Guard hoops on a small robot stand out sideways from a plastic rail. Design the foot that joins one hoop end to the rail; 4,000 a year.

The rail is 10 mm thick ABS. A 4.2 mm hole crosses it, with a counterbore 6.2 mm wide and 1.5 mm deep on both sides. The hoop's end butts against the rail's outer face. Its socket tapers from 6.05 to 5.85 mm, is 8.2 mm deep and has a flat 2.05 mm from the axis. An M3 screw crosses it square to that flat, 5 mm from the rail, and needs a thread in the foot.

People lift the robot by its hoops. The worst case is 13 N at the hoop's crest, 30 mm out from the rail's face. The joint must not work loose as the ABS creeps, and nobody will retighten it.

A screw that squeezes ABS loses its preload, so at the rail the clamping force stays in steel. The foot has a 4.1 mm shank, 6.92 mm long, that runs through the 7 mm of rail between the counterbores. An M2.5 screw with a washer, from the other side, tightens on the shank's end. The plastic is only nipped, by 0.08 mm in all. With just the washer in its grip the screw hardly stretches, and slight settling could free it, so its thread carries a nylon locking patch.

If the hoop's other end gave no help, 13 N at about 31 mm would bend the threaded shank at the collar: 410 N mm over 5.8 mm³ is about 70 MPa. Steel carries that; ABS would not.

A 6.1 mm collar centres the foot in the counterbore. Beyond it a 5.75 mm peg fills the hoop's socket, with a flat 2 mm from the axis that turns the M3 cross hole into line. The M3 screw does squeeze ABS, between its head and this flat, and its preload will fade. It then holds the hoop as a cross pin, but a plain screw could back out: it must have a nylon locking patch too.

It is turned from free-cutting bar and tapped, then the flat is milled. The cross hole is drilled 2.5 mm in a jig that locates on the flat, then tapped M3.

The part in CadQuery (millimetres):

```python
"""Hoop foot. Its collar stands in a rail's counterbore at z = 0, with the shank below it. The flat faces +y; a gripper holds it there while the screw is driven."""

import cadquery as cq

GRID = 10
HALF = GRID / 2
SIDE_MOUTH_DEPTH = 1.5
M3 = 3
M25 = 2.5
PEG_LENGTH = 8
JOINER_D, JOINER_CHAMFER = 5.75, 0.3
KEY_FLAT = 2
SPIGOT_D = 6.1
LEAD = 0.3
FOOT_SHANK_D, FOOT_COLLAR, FOOT_NIP = 4.1, 1.1, 0.04
FOOT_SHANK, FOOT_LENGTH = GRID - 2 * SIDE_MOUTH_DEPTH - 2 * FOOT_NIP, PEG_LENGTH + SIDE_MOUTH_DEPTH
FOOT_THREAD, FOOT_HOLE, M25_CORE = 7, 8.5, 2.05


def turned(points):
    """A solid of revolution about z through (radius, z) points."""
    return cq.Workplane("XZ").polyline(points).close().revolve(360, (0, 0, 0), (0, 1, 0))


shank, collar, peg = FOOT_SHANK_D / 2, SPIGOT_D / 2, JOINER_D / 2
blank = turned([(0, -FOOT_SHANK), (shank - LEAD / 2, -FOOT_SHANK), (shank, LEAD / 2 - FOOT_SHANK), (shank, 0), (collar - LEAD / 2, 0), (collar, LEAD / 2),
                (collar, FOOT_COLLAR), (peg, SIDE_MOUTH_DEPTH), (peg, FOOT_LENGTH - JOINER_CHAMFER), (peg - JOINER_CHAMFER, FOOT_LENGTH), (0, FOOT_LENGTH)])

flat = cq.Workplane("XY", origin=(0, KEY_FLAT, SIDE_MOUTH_DEPTH)).box(GRID, GRID, PEG_LENGTH, centered=(True, False, False))
bottom = cq.Workplane("XY", origin=(0, 0, -FOOT_SHANK))
thread = bottom.circle(M25 / 2).extrude(FOOT_THREAD)
core = bottom.circle(M25_CORE / 2).extrude(FOOT_HOLE)
cross_hole = cq.Workplane("XZ", origin=(0, 0, SIDE_MOUTH_DEPTH + HALF)).circle(M3 / 2).extrude(HALF, both=True)

result = blank.cut(flat).cut(thread).cut(core).cut(cross_hole)
```
